This part is the upper vacuum vessel of a small turbomolecular pump. Heights are from its lower face, in mm.

Below, it centres on a 119.96 spigot and is pulled down by six M5 screws on a 136 circle, which stand 10 above the joint. A 2.5 mm rubber cord of 120 bore seals there. Inside, a stack of rings 119.9 across must be pressed down at height 97. The top blade row, 110 across, spins from 95 to 108. An aluminium spider, 100.1 across and 4 thick at its rim, is shrunk in with its underside at 123.

The top face, at 134, is an ISO-K100 flange: 130 x 12, recess 102.2 x 4.5, claw groove 115 to 125 and 2 deep. Claw bolts M8 x 35 hang on a 145 circle.

Outside is air at 1 bar, inside 6e-8 mbar, with bakes at 80 °C. It may weigh 2 kg. We build 1,500 a year.

At 6e-8 mbar a pore is a leak, so I turn this from wrought 6061 tube and not from a casting. In stainless steel it would weigh about 4.8 kg; in aluminium it weighs 1.6.

The lower body is 146 mm outside, which leaves room for the M5 threads between the seal's step and the outer wall. The step is 1.9 mm deep, so the 2.5 mm cord is squeezed 24% before metal meets metal. The 120 mm bore ends at 97 in a ledge that presses the ring stack. Above it a 112 mm bore clears the blade tips by 1 mm.

Claw bolts on a 145 mm circle would strike a straight body, so the outside narrows to 128 mm down to 41 mm below the top. A 98 mm ledge carries the spider.

The claw groove has square flanks and 1.1 mm root radii. It opens downward, and the 146 mm body below bars an upright ball cutter, so it is turned with a hooked face-grooving tool, brought in from the side under the flange.

CAD program (OpenSCAD, mm):

```openscad
// Casing.

$fn = 180;

eps = 0.01;

BREAK = 0.3;
LEAD_IN = 0.7;
BIG_CORD_ROOM = 1.9;
DRILL_PAST = 2;  // core hole beyond a blind thread
BASE_H = 49;
BORE_D = 120;
BOLT_CIRCLE = 136;
BOLTS = 6;
BOLT_D = 5;
BOLT_DEPTH = 12;
CORES = [[3, 2.5], [4, 3.3], [5, 4.2], [6, 5], [12, 11]];  // thread, core hole

TOP_Z = 183;
FLANGE_D = 130;
FLANGE_T = 12;
RECESS_D = 102.2;
RECESS_DEPTH = 4.5;

// square flanks for the claws; the roots are rounded for the cutter
CLAW_D = 120;
CLAW_W = 5;
CLAW_DEPTH = 2;
CLAW_ROOT = 1.1;

INLET_D = 100;
LEDGE_D = 98;
LEDGE_DEPTH = 11;
BODY_D = 146;
SHOULDER_DEPTH = 48;

// room for M8 x 35 claw bolts on their 145 circle
THROAT_D = 128;
THROAT_FROM = 31;
THROAT_TO = 41;

NECK_D = 112;
NECK_BORE = 104;
NECK_DEPTH = 21;
TOP_SHROUD_D = 112;
SEAL_STEP_D = 126.8;
CASING_H = TOP_Z - BASE_H;

ROTOR_Z = 84;
LOWER_STAGES = 5;
LOWER_FOOT = 5;
LOWER_PITCH = 7;
ROWS = [  // foot, height
    for (k = [0 : LOWER_STAGES - 1]) [LOWER_FOOT + k * LOWER_PITCH, 3],
    [40, 4],
    [50, 4],
    [60, 13]
];
SHEET_T = 0.5;
ROW_GAP = 1;
STATOR_SEATS = [for (i = [0 : len(ROWS) - 2]) ROTOR_Z + ROWS[i][0] + ROWS[i][1] + ROW_GAP];
LAST_SEAT = len(STATOR_SEATS) - 1;
SHORT_H = STATOR_SEATS[LAST_SEAT - 2] - STATOR_SEATS[LAST_SEAT - 3] - SHEET_T;
STACK_TOP = STATOR_SEATS[LAST_SEAT] + SHEET_T + SHORT_H - BASE_H;

// diameter, height, chamfer
OUTSIDE = [
    [BODY_D, 0, LEAD_IN],
    [BODY_D, CASING_H - SHOULDER_DEPTH, LEAD_IN],
    [THROAT_D, CASING_H - THROAT_TO],
    [THROAT_D, CASING_H - THROAT_FROM],
    [NECK_D, CASING_H - NECK_DEPTH],
    [NECK_D, CASING_H - FLANGE_T],
    [FLANGE_D, CASING_H - FLANGE_T],
    [FLANGE_D, CASING_H, BREAK]
];
INSIDE = [
    [SEAL_STEP_D, 0],
    [SEAL_STEP_D, BIG_CORD_ROOM],
    [BORE_D, BIG_CORD_ROOM, BREAK],
    [BORE_D, STACK_TOP],
    [TOP_SHROUD_D, STACK_TOP],
    [TOP_SHROUD_D, CASING_H - NECK_DEPTH - 5],
    [NECK_BORE, CASING_H - NECK_DEPTH + 2],
    [NECK_BORE, CASING_H - FLANGE_T - 2],
    [LEDGE_D, CASING_H - FLANGE_T],
    [LEDGE_D, CASING_H - LEDGE_DEPTH],
    [INLET_D, CASING_H - LEDGE_DEPTH],
    [INLET_D, CASING_H - RECESS_DEPTH, LEAD_IN],
    [RECESS_D, CASING_H - RECESS_DEPTH],
    [RECESS_D, CASING_H, BREAK]
];

function point(corner) = [corner[0] / 2, corner[1]];

// The point at a distance from a, toward b.
function toward(a, b, distance) = a + distance * (b - a) / norm(b - a);

module half_section(outside, inside) {
    corners = concat(outside, [for (i = [len(inside) - 1 : -1 : 0]) inside[i]]);
    n = len(corners);
    polygon([
        for (i = [0 : n - 1])
            let (
                corner = corners[i],
                p = point(corner),
                before = point(corners[(i + n - 1) % n]),
                after = point(corners[(i + 1) % n])
            )
            each len(corner) == 3
                ? [toward(p, before, corner[2]), toward(p, after, corner[2])]
                : [p]
    ]);
}

module claw_groove() {
    translate([CLAW_D / 2, CASING_H - FLANGE_T])
        hull() {
            translate([-CLAW_W / 2, -eps])
                square([CLAW_W, CLAW_DEPTH - CLAW_ROOT + eps]);
            for (side = [-1, 1])
                translate([side * (CLAW_W / 2 - CLAW_ROOT), CLAW_DEPTH - CLAW_ROOT])
                    circle(CLAW_ROOT, $fn = 32);
        }
}

// A blind thread along -z, with its core hole.
module tapped(thread_d, depth) {
    translate([0, 0, -depth])
        cylinder(d = thread_d, h = depth + eps);
    translate([0, 0, -depth - DRILL_PAST])
        cylinder(d = lookup(thread_d, CORES), h = depth + DRILL_PAST);
}

module casing() {
    difference() {
        rotate_extrude()
            difference() {
                half_section(OUTSIDE, INSIDE);
                claw_groove();
            }
        for (i = [0 : BOLTS - 1])
            rotate([0, 0, i * 360 / BOLTS])
                translate([BOLT_CIRCLE / 2, 0, 0])
                    rotate([180, 0, 0])
                        tapped(BOLT_D, BOLT_DEPTH);
    }
}

casing();
```
